The lift-off cover over each track's nose has a bent roof of 2 mm steel sheet. On the side toward the machine's middle there is a slot between roof and frame, and this part closes it against fingers and stones. It stays on the roof for good.

Take the roof's front upper edge as zero, with x toward the tail and z up. The outer skin runs through (0, 0), (27, 0), (236, -117) and (260, -165) mm, with outside radii of 40 mm at the second point and 20 mm at the third. The roof's sheet ends at this part's plane.

A 5 mm frame plate stands in the same plane. Its top edge follows the roof 25 mm below the outer skin, but drops away over the first 20 mm at the front, where the belt comes out. At the roof's tail end it turns and runs on toward the tail, from (238, -176) to (268, -173) mm. The cover lifts straight up, so nothing may hook under or overlap that plate. No load beyond knocks; outdoors. 120 a year.

The frame plate already walls off most of this side, so only a strip is missing. The cheek is a band 24 mm wide that follows the roof's three straights. It stops 1 mm above the plate, which keeps most stones out and lets the cover lift away without catching. At the very front, where the plate drops away, up to 13 mm stays open beside the belt. At the tail end, where the plate runs on under the band, a plain lower corner would leave only 0.35 mm and could touch it, since both cover and frame are welded. A 2 mm chamfer on that corner keeps the 1 mm, and from there the gap widens to 9 mm at the skin.

Its upper edge copies the roof's outer skin, with the same 40 and 20 mm radii. Laid against the end of the roof's sheet, it finishes flush and gives the welder one even seam. Apart from the chamfer, the lower edge has plain corners.

I use 2 mm DC01, like the roof, so that both sheets take the weld's heat alike and are painted together. The part is flat and carries nothing, so it is only laser-cut, with no holes and no folds.

CAD program (build123d, mm):

```python
"""Inner cheek. Drawn from the tail axle, x toward the tail and y up: the roof's front upper edge lies at (-928, 235)."""

import math
from build123d import *

COVER_T = 2
COVER_TOP = 70
ROOF = ((-928, 235), (-901, 235), (-692, 118), (-668, COVER_TOP))
ROOF_BAND = 24
CHEEK_CHAMFER = 2  # keeps the lower corner at the tail end 1 mm off the frame plate


def polar(radius, degrees, centre=(0, 0)):
    return centre[0] + radius * math.cos(math.radians(degrees)), centre[1] + radius * math.sin(math.radians(degrees))


def heading(a, b):
    return math.degrees(math.atan2(b[1] - a[1], b[0] - a[0]))


def tangent(a, b):
    """The heading of the tangent from circle a to circle b, each (x, y, r); r is negative where the path turns right."""
    return heading(a, b) - math.degrees(math.asin((b[2] - a[2]) / math.dist(a[:2], b[:2])))


def wrap_edges(circles):
    circles = [(*c, 0)[:3] for c in circles]
    ways = [tangent(a, b) for a, b in zip(circles, circles[1:] + circles[:1])]
    edges = []
    for k, (c, after) in enumerate(zip(circles, circles[1:] + circles[:1])):
        way_in, way_out = ways[k - 1], ways[k]
        sweep = (way_out - way_in) % 360 if c[2] > 0 else -((way_in - way_out) % 360)
        if c[2]:
            edges.append(Edge.make_three_point_arc(*(polar(c[2], way_in + sweep * part - 90, c) for part in (0, 0.5, 1))))
        edges.append(Edge.make_line(polar(c[2], way_out - 90, c), polar(after[2], way_out - 90, after)))
    return edges


def wrap(*circles):
    """The face inside a band laid anticlockwise round points (x, y) and circles (x, y, r)."""
    return Face(Wire(wrap_edges(circles)))


def turn_at(a, b, c):
    return (heading(b, c) - heading(a, b) + 180) % 360 - 180


def outline(*corners):
    """A polygon whose corners (x, y) are sharp and (x, y, r) round."""
    circles = []
    for a, b, c in zip(corners[-1:] + corners[:-1], corners, corners[1:] + corners[:1]):
        turn = turn_at(a, b, c)
        r = math.copysign((*b, 0)[2], turn)
        circles.append((*polar(r / math.cos(math.radians(turn / 2)), heading(a, b) + turn / 2 + 90, b), r))
    return wrap(*circles)


def beside(points, gap):
    """The line that runs to the left of points, gap away."""
    moved = [polar(gap, heading(*points[:2]) + 90, points[0])]
    for a, b, c in zip(points, points[1:], points[2:]):
        turn = turn_at(a, b, c)
        moved.append(polar(gap / math.cos(math.radians(turn / 2)), heading(a, b) + turn / 2 + 90, b))
    return moved + [polar(gap, heading(*points[-2:]) + 90, points[-1])]


ROOF_RADII = (40, 20)
ROOF_LINE = (ROOF[0], (*ROOF[1], ROOF_RADII[0]), (*ROOF[2], ROOF_RADII[1]), ROOF[3])

with BuildPart() as cheek:
    with BuildSketch():
        add(outline(*ROOF_LINE, *beside(ROOF, -ROOF_BAND)[::-1]))
    extrude(amount=COVER_T / 2, both=True)
    chamfer(cheek.edges().filter_by(Axis.Z).group_by(Axis.Y)[0], CHEEK_CHAMFER)

result = cheek.part
```
